A column of 30 × 30 mm aluminium profile stands on a slotted base plate and carries a screen and a handling unit. This part joins the two, and the whole assembly must come off by undoing the fixings to the plate.

From the column's axis, x points right and y back. The column's core has an M8 thread, 20 mm deep. A 4.1 mm hole runs up the profile at (11.6, 11.6). The plate's nearest free slot runs along x at y = 47 and takes M5 nuts anywhere in its length. A learner may push the screen backward with 100 N, 387 mm above the plate and 40 mm left of the column. Nothing may stand out underneath. One hundred a year.

The push makes 100 N × 387 mm = 39 N m, so the foot has to be stiff and reach past the slot. It is cut by laser from 12 mm 6061 plate, then drilled and counterbored on the mill.

The thickness comes from the column's screw: the M8 head needs a recess 8.5 mm deep, and 3.5 mm remain under it to clamp. A 4 mm dowel in the profile's hole keeps the column from turning.

The rear edge lies at y = 67, 20 mm behind the slot, so the two M5 screws hold 39 / 0.020 = 1.9 kN. The moment comes in at the column, so the screw at x = -13 takes nearly all of this; on its 14.2 mm² that is about 135 MPa, which a steel M5 bears. The other sits at x = -89, so that the push at -40 passes between them and can't twist the foot round on the plate: of its 100 N along the plate, they hold 64 N and 36 N. That is why the foot runs out to the left. Between column and slot it is about 35 mm wide, which gives a bending stress of 46 MPa.

CAD program (FreeCAD, mm):

```python
"""Column foot. Origin under the column."""

import math
import FreeCAD as App
import Part
from FreeCAD import Vector

FREE = {2: 2.4, 3: 3.4, 4: 4.5, 5: 5.5, 8: 9}  # ISO 273 clearance holes
COLUMN_PORT = 11.6
FOOT_T, FOOT_KNOB, FOOT_SCREW = 12, (-13, 47), (-89, 47)


def outline(*corners):
    """A face through corners (x, y, radius)."""
    arcs = []
    for k, (x, y, r) in enumerate(corners):
        p = Vector(x, y, 0)
        a = (Vector(*corners[k - 1][:2], 0) - p).normalize()
        b = (Vector(*corners[(k + 1) % len(corners)][:2], 0) - p).normalize()
        half = a.getAngle(b) / 2
        middle = p + (a + b).normalize() * (r / math.sin(half) - r)
        arcs.append((p + a * (r / math.tan(half)), middle, p + b * (r / math.tan(half))))
    edges = []
    for arc, following in zip(arcs, arcs[1:] + arcs[:1]):
        edges.append(Part.Arc(*arc).toShape())
        edges.append(Part.LineSegment(arc[2], following[0]).toShape())
    return Part.Face(Part.Wire(edges))


def hole(d, at, depth):
    return Part.makeCylinder(d / 2, depth, Vector(*at, 0))


FOOT_GRIP = 3.5

foot = outline(
    (-19, -19, 5), (19, -19, 5), (19, 22, 12), (2, 67, 18), (-123, 67, 16), (-123, 34, 16), (-19, 34, 10)
).extrude(Vector(0, 0, FOOT_T))
foot = foot.cut(hole(FREE[8], (0, 0), FOOT_T))
foot = foot.cut(hole(14, (0, 0), FOOT_T - FOOT_GRIP))
foot = foot.cut(hole(4, (COLUMN_PORT, COLUMN_PORT), FOOT_T))
for at in (FOOT_KNOB, FOOT_SCREW):
    foot = foot.cut(hole(FREE[5], at, FOOT_T))

result = foot.removeSplitter()
Part.show(result)
```
